Two of these, left and right, hold the fixed pivots of a linkage above a base plate. Twenty are needed a year. Datum: base top, on the machine's centre line; x outward, y along the machine from the upright's middle.

- Foot on the base: M5 from below at x 117.5, y −32/0/32; 4 mm dowels at x 115, y ±16
- Carries a cheek plate on a vertical face at x 212.5: M5 at height 176.5, y −35/0/35; dowels at y ±16; the cheek's lower edge is at height 169
- A gusset braces it outside, with a face 28° from vertical that starts at x 122.5; two M5 screws, square to that face, start at heights 29 and 55 on the inner side
- A cradle slides past inside; it reaches x 111 at height 29 and x 187.5 at height 160
- Load from the pivot, at x 202: 400 N along y, at height 286, with 800 N vertical; twice both for a moment at starting

The foot stands at 115 mm and the cheek at 212.5 mm, with a moving cradle between. A straight bar leaning 28° joins the two, lies flat on the gusset and passes the cradle's upper corner by about 3 mm.

I mill it from 6061-T6, 15 mm thick and 88 mm wide. The vertical load at starting bends it about the foot: 1,600 N x 88 mm = 141 N m, over 88 x 15² / 6 = 3,300 mm³, is 43 MPa even without the gusset. The lengthwise load acts across the 88 mm and matters less.

The top is cut level and the outer face upright, which gives the cheek a seat about 20 mm high. Its threads go right through. The foot's threads stand 12 mm from the inner edge, because the bar leans away above them and threads in the middle of the foot would break out.

The gusset's screw heads sink into the inner face, out of the cradle's way. Two M3 threads in one edge are spare.

CAD program (CadQuery, mm):

```python
"""Upright, drawn along its own lean: the origin is the middle of the foot's inner edge, z runs up the inner face, x through the thickness.

The heights among the sizes (UPRIGHT_TOP and those with Z in their names) count from the base's underside, 15 below its top.
"""

import math
import cadquery as cq

PLATE = 15  # stock of the frame and the cradle
LEAN = 28  # uprights and cradle arms, from the vertical
GAP = 2.5  # between links that pass each other
LEAD_IN = 0.4  # at the mouth of every seat
SINK = 5.5  # counterbore of an M5 head
CORE = {2: 1.6, 2.5: 2.05, 3: 2.5, 4: 3.3, 5: 4.2}  # tap drills
CLEAR = {2: 2.4, 3: 3.4, 4: 4.5, 5: 5.5, 6: 6.6}
CBORE = {2: 4.5, 3: 6, 4: 8, 5: 10, 6: 10.5}
RUN_OUT = {2: 1, 2.5: 1, 3: 1, 4: 1.5, 5: 1.5}  # thread beyond a screw's tip
CHIP_ROOM = {2: 1, 2.5: 1.5, 3: 1.5, 4: 2, 5: 2}  # drilled beyond the thread
DRILL_POINT = 140
DOWEL_D = 4
DOWEL_HOLE = 7.5
TIGHT = 0.02  # seats of bearings and pressed dowels lie so much under size
LINK_X = 170
COUPLER_W = 20
SIDE_W = 88
UPRIGHT_FOOT, UPRIGHT_TOP = 105.5, 204
GUSSET_SCREW_Z = (44, 70)
CHEEK_SCREW_Z, CHEEK_SCREW_Y = 191.5, (-35, 0, 35)
FOOT_SCREW_X, FOOT_SCREW_Y, FOOT_DOWEL_X, FOOT_DOWEL_Y = 12, (-32, 0, 32), 9.5, (-16, 16)
EDGE_HOLES_Z = (55, 160)


def sin(degrees):
    return math.sin(math.radians(degrees))


def cos(degrees):
    return math.cos(math.radians(degrees))


def tan(degrees):
    return math.tan(math.radians(degrees))


CRADLE_X = LINK_X + GAP  # inner faces, from the middle outward
ROCKER_X = CRADLE_X + COUPLER_W + GAP
CHEEK_X = ROCKER_X + PLATE + GAP
GRIP = PLATE - SINK


def turned(*profile):
    """A cutter with this profile of (radius, height), its mouth at the origin."""
    return cq.Workplane("XZ").polyline(profile).close().revolve(360, (0, 0, 0), (0, 1, 0)).val()


def drill(d, depth, lead_in):
    """A blind hole that ends in the drill's point."""
    r = d / 2
    return turned(
        (0, 0), (r + lead_in, 0), (r, -lead_in), (r, -depth), (0, -depth - r / tan(DRILL_POINT / 2))
    )


def tap(d, depth):
    """A thread with its core drilled deeper."""
    core, bottom = CORE[d] / 2, depth + CHIP_ROOM[d]
    return turned(
        (0, 0), (d / 2, 0), (d / 2, -depth), (core, -depth), (core, -bottom),
        (0, -bottom - core / tan(DRILL_POINT / 2)),
    )


foot_screw_hole = tap(5, 20 - GRIP + RUN_OUT[5])
slip_hole = drill(DOWEL_D + TIGHT, DOWEL_HOLE, LEAD_IN)
press_hole = drill(DOWEL_D - TIGHT, DOWEL_HOLE, LEAD_IN)
edge_hole = tap(3, 6)

# A bar that leans out from its foot, with a level top and an upright seat for its cheek.
outer = UPRIGHT_FOOT + PLATE / cos(LEAN)
upright = (
    cq.Workplane("XZ")
    .polyline([
        (UPRIGHT_FOOT, PLATE),
        (outer, PLATE),
        (CHEEK_X, PLATE + (CHEEK_X - outer) / tan(LEAN)),
        (CHEEK_X, UPRIGHT_TOP),
        (UPRIGHT_FOOT + (UPRIGHT_TOP - PLATE) * tan(LEAN), UPRIGHT_TOP),
    ])
    .close()
    .extrude(SIDE_W / 2, both=True)
)

# Screws and dowels of the foot
foot = cq.Workplane(cq.Plane(origin=(UPRIGHT_FOOT, 0, PLATE), xDir=(1, 0, 0), normal=(0, 0, -1)))
upright = (
    upright.copyWorkplane(foot)
    .pushPoints([(FOOT_SCREW_X, y) for y in FOOT_SCREW_Y])
    .cutEach(lambda loc: foot_screw_hole.moved(loc), useLocalCoords=True)
    .copyWorkplane(foot)
    .pushPoints([(FOOT_DOWEL_X, y) for y in FOOT_DOWEL_Y])
    .cutEach(lambda loc: slip_hole.moved(loc), useLocalCoords=True)
)

# Dowels and screws of the cheek
cheek = cq.Workplane("YZ", origin=(CHEEK_X, 0, CHEEK_SCREW_Z))
upright = (
    upright.copyWorkplane(cheek)
    .pushPoints([(y, 0) for y in FOOT_DOWEL_Y])
    .cutEach(lambda loc: press_hole.moved(loc), useLocalCoords=True)
    .copyWorkplane(cheek)
    .pushPoints([(y, 0) for y in CHEEK_SCREW_Y])
    .hole(5, 20)
)

# Into the upright's own frame
upright = upright.translate((-UPRIGHT_FOOT, 0, -PLATE)).rotate((0, 0, 0), (0, 1, 0), -LEAN)

# Gusset screws, sunk into the inner face
upright = (
    upright.copyWorkplane(cq.Workplane("ZY"))
    .pushPoints([((z - PLATE) / cos(LEAN), 0) for z in GUSSET_SCREW_Z])
    .cboreHole(CLEAR[5], CBORE[5], SINK)
)

# Threads in the edge
upright = (
    upright.copyWorkplane(cq.Workplane("ZX", origin=(PLATE / 2, SIDE_W / 2, 0)))
    .pushPoints([((z - PLATE + PLATE / 2 * sin(LEAN)) / cos(LEAN), 0) for z in EDGE_HOLES_Z])
    .cutEach(lambda loc: edge_hole.moved(loc), useLocalCoords=True)
)

result = upright
```
